- Fixed internal gear of the fast stage in a robot joint. Depths run rearward from the joint's mounting face.
- Three hardened steel planets mesh with it: 49 teeth, module 0.3, 20°, profile shift -0.3, axes at radius 9.45, depth 16.9 to 20.2. The sun has 14 teeth.
- Held in an aluminium housing: bore 41.6 mm, shoulder at 16.7, open to the rear.
- A thin disc lies on its rear face at 20.5 and is screwed to it by three M1.6 screws at radius 18.7, 120° apart, tips at 17.7.
- Peak load: 35 N at each planet, reversing; greased.
- Mass matters: the whole joint may weigh 220 g.
- 1,500 a year.

A 14-tooth sun and 49-tooth planets call for 14 + 2 × 49 = 112 teeth. At only 35 N a planet, the contact is about 220 MPa at peak, which lets me use aluminium. In 7075-T6 the ring is about 9 g lighter than in steel, and it expands with the housing that grips it.

Bare aluminium would wear against hardened planets, so the ring is hard anodised. The coat grows on the flanks, and the tooth gaps are therefore broached 0.025 mm wider to make room for it.

The blank is turned from tube to 41.605 mm, which the coat brings to 41.63 mm, and pressed in up to the shoulder. It is 3.8 mm wide and covers the planets with 0.2 mm to spare in front and 0.3 mm behind. The rim behind the teeth is 3.6 mm thick under the knurl, enough for the three M1.6 threads, which run right through.

With a smooth outside, the ring might slip in the housing: at peak the planets turn it with 3 × 35 N × 16.8 mm = 1.8 N m, but in a bore 0.025 mm over size, which H7 allows, only 0.005 mm of the press would be left, good for about 0.4 N m. Behind a smooth pilot 1.5 mm long at the front, which centres the ring, the blank therefore gets a straight knurl of 0.6 mm pitch, rolled to 41.675 mm over its crests, or 41.7 mm with the coat. In that same bore the crests keep 0.075 mm of press, fifteen times as much, and over about half the length this holds some 3 N m by friction alone.

The model, in CadQuery:

```python
"""First ring gear."""

import math
import cadquery as cq

OUTPUT_BEARING_W = 4  # 6706-2RS, one on each side of the output planets
PLANET_BEARING_W = 2.5  # open 684, a pair in each planet of the slow output stage
PARTITION_SCREW_D = 1.6  # ISO 7046
EDGE = 0.2
LEAD = 0.3
PRESS = 0.03
NOSE = 0.3  # axial gap beside the planets of either stage
PRESSURE_ANGLE = 20
RING_THINNING1 = 0.025
RING1_MODULE, RING1_TEETH, RING1_SHIFT, RING1_COAT = 0.3, 112, -0.3, 0.025
FACE2, FACE1 = 2 * PLANET_BEARING_W, 3.3
RING1_SEAT = 41.6
PLANET2_AT = 7.3
PLANET2_BACK = PLANET2_AT + FACE2
CAGE_PLATE = PLANET2_BACK + NOSE  # front of the rear output bearing
CAGE_BACK = CAGE_PLATE + OUTPUT_BEARING_W
PLANET1_AT = CAGE_BACK + NOSE
PARTITION_AT = PLANET1_AT + FACE1 + 0.3
RING1_AT, RING1_PILOT = CAGE_BACK + 0.1, 1.5  # knurled behind the pilot
KNURL_AT, KNURL_D, KNURL_DEPTH, KNURL_GROOVES = RING1_AT + RING1_PILOT, 41.7, 0.15, 218  # over the coated crests; 0.6 mm pitch
RING1_W = PARTITION_AT - RING1_AT
PARTITION_SCREW_R = 18.7
PARTITION_SCREWS = 3
TIP_D = RING1_MODULE * (RING1_TEETH + 2 * RING1_SHIFT - 2)
ROOT_D = RING1_MODULE * (RING1_TEETH + 2 * RING1_SHIFT + 2.4)


def polar(r, angle):
    return r * math.cos(math.radians(angle)), r * math.sin(math.radians(angle))


def chamfered(corners):
    """The points of an outline of (diameter, z) or (diameter, z, chamfer)."""
    points = []
    for k, (d, z, *size) in enumerate(corners):
        if not size:
            points.append((d, z))
            continue
        for other in (corners[k - 1], corners[(k + 1) % len(corners)]):
            share = size[0] / math.hypot((other[0] - d) / 2, other[1] - z)
            points.append((d + (other[0] - d) * share, z + (other[1] - z) * share))
    return points


def flank(r):
    """The angle from the middle of a tooth gap to its involute flank, at radius r."""
    alpha = math.radians(PRESSURE_ANGLE)
    pitch_d = RING1_MODULE * RING1_TEETH
    pressure = math.acos(min(1, pitch_d / 2 * math.cos(alpha) / r))
    half = (math.pi / 2 + 2 * RING1_SHIFT * math.tan(alpha)) / RING1_TEETH + math.tan(alpha) - alpha - math.tan(pressure) + pressure
    return math.degrees(half + (RING_THINNING1 + RING1_COAT) / pitch_d)


def tooth_gaps():
    """All gaps of the ring gear, with one on +X."""
    root, mouth = ROOT_D / 2, TIP_D / 2 - 0.03
    middle = (root + mouth) / 2
    gap = (
        cq.Workplane("XY", origin=(0, 0, RING1_AT))
        .moveTo(*polar(root, flank(root)))
        .threePointArc(polar(middle, flank(middle)), polar(mouth, flank(mouth)))
        .threePointArc((mouth, 0), polar(mouth, -flank(mouth)))
        .threePointArc(polar(middle, -flank(middle)), polar(root, -flank(root)))
        .threePointArc((root, 0), polar(root, flank(root)))
        .close()
        .extrude(RING1_W)
        .val()
    )
    return cq.Workplane("XY").polarArray(0, 0, 360, RING1_TEETH).eachpoint(lambda loc: gap.moved(loc))


FIRST_RING = [(TIP_D, RING1_AT, EDGE), (RING1_SEAT + PRESS, RING1_AT, LEAD), (RING1_SEAT + PRESS, KNURL_AT),
              (KNURL_D, KNURL_AT + EDGE), (KNURL_D, PARTITION_AT, EDGE), (TIP_D, PARTITION_AT, EDGE)]

ring = (
    cq.Workplane("XZ")
    .polyline([(d / 2, z) for d, z in chamfered(FIRST_RING)])
    .close()
    .revolve(360, (0, 0, 0), (0, 1, 0))
    .cut(tooth_gaps())
)

# the knurl's 90° grooves
grooves = (
    cq.Workplane("XY", origin=(0, 0, KNURL_AT))
    .polarArray(KNURL_D / 2 + 0.05, 0, 360, KNURL_GROOVES)
    .polygon(4, 2 * (KNURL_DEPTH + 0.05))
    .extrude(PARTITION_AT - KNURL_AT)
)
ring = ring.cut(grooves)

result = (
    ring.copyWorkplane(cq.Workplane("XY", origin=(0, 0, PARTITION_AT)))
    .polarArray(PARTITION_SCREW_R, 0, 360, PARTITION_SCREWS)
    .hole(PARTITION_SCREW_D)
)
```
